- Keeps grit out of a crawler's chain drive and fingers away from it.
- Datum: driven axle's axis, and the outer face of the crawler's side plate.
- Two sprockets, 107.95 mm apart; the second can move 0.5 mm nearer or 2 mm further away. The chain's outer edge runs at 17.3 mm radius round each.
- Heights above the plate: chain 11 mm, axle end 14 mm, a bearing bracket beside the second sprocket 14.7 mm.
- The slack run sags by a few millimetres, on either side.
- The plate has M3 threads at 0 and 100 mm along the line of the sprockets, 21.5 mm to each side.
- This is the robot's outermost part: it scrapes along door frames and concrete. No more than 45 mm above the plate is free.
- 20 a year; it comes off whenever the chain is adjusted.

What scrapes along concrete should slide and spring back, not dent onto the chain. Acetal does both. Twenty a year don't pay for a mould, so it is milled from plate, the hollow side first.

The outline is a plain oblong, 158 x 52 mm with round ends and a broken outer edge, so its sides don't catch. Nor do the screw heads, which are sunk in its face. The hollow is 15 mm deep under a 4 mm roof: it clears the bracket by 0.3 mm, and the total height is 19 mm.

Round the sprockets the hollow is 37 mm wide, 1.2 mm clear of the chain, and long enough for the second sprocket's full travel. Between them it widens to 46 mm, which gives a slack run 5.7 mm on either side and leaves 3 mm walls. The widening stops short of the four screw holes, where the wall stays 7.5 mm thick.

On plain holes, M3 button heads stand 1.65 mm proud of the face that scrapes, where they catch and concrete wears their sockets away. So each hole has a counterbore 6.5 mm wide and 2 mm deep from outside, which puts the head 0.35 mm below the face. The 4 mm roof keeps the counterbores out of the hollow, and M3 x 20 screws reach just through the plate's 3 mm of thread. An outline 50 mm wide leaves only 0.25 mm of wall outside each counterbore; 52 mm leaves 1.25 mm.

CAD program (build123d, mm):

```python
"""Chain cover."""

from build123d import *

CLEAR = {3: 3.4, 4: 4.5, 5: 5.5, 6: 6.6}
EDGE = 0.5  # chamfer that breaks the outer edge
CHAIN_PITCH = 6.35
CHAIN_RUN = 17
MOTOR_X, TAKE_UP = CHAIN_RUN * CHAIN_PITCH, (-0.5, 2)
CASE_L, CASE_W, CASE_H, CASE_SCREWS = 106, 52, 19, (100, 43)
CASE_ROOM, CASE_ROOF, CASE_BAY, CASE_BAY_R = 37, 4, (88, 46), 8
CASE_SINK = (6.5, 2)  # counterbore for an M3 button head: width and depth


def grid(size, at=(0, 0)):
    return [(at[0] + a * size[0] / 2, at[1] + b * size[1] / 2) for a in (-1, 1) for b in (-1, 1)]


def circles(points, d):
    with Locations(*points):
        Circle(d / 2, mode=Mode.SUBTRACT)


def slide(travel, d, at=(0, 0), mode=Mode.SUBTRACT):
    """The slot along x in which something of diameter d moves through travel."""
    with Locations((at[0] + sum(travel) / 2, at[1])):
        SlotCenterToCenter(travel[1] - travel[0], d, mode=mode)


CASE_HOLES = grid(CASE_SCREWS, (CASE_SCREWS[0] / 2, 0))
CASE_RUN = MOTOR_X + TAKE_UP[1]

with BuildPart() as cover:
    with BuildSketch():
        slide((0, CASE_L), CASE_W, mode=Mode.ADD)
        circles(CASE_HOLES, CLEAR[3])
    extrude(amount=CASE_H)
    chamfer(cover.faces().sort_by(Axis.Z)[-1].outer_wire().edges(), EDGE)
    with BuildSketch():
        slide((0, CASE_RUN), CASE_ROOM, mode=Mode.ADD)
        with Locations((CASE_SCREWS[0] / 2, 0)):
            RectangleRounded(*CASE_BAY, CASE_BAY_R)  # room for the slack run
    extrude(amount=CASE_H - CASE_ROOF, mode=Mode.SUBTRACT)
    with BuildSketch(Plane.XY.offset(CASE_H)):  # the screw heads lie below the face that scrapes
        with Locations(*CASE_HOLES):
            Circle(CASE_SINK[0] / 2)
    extrude(amount=-CASE_SINK[1], mode=Mode.SUBTRACT)

result = cover.part
```
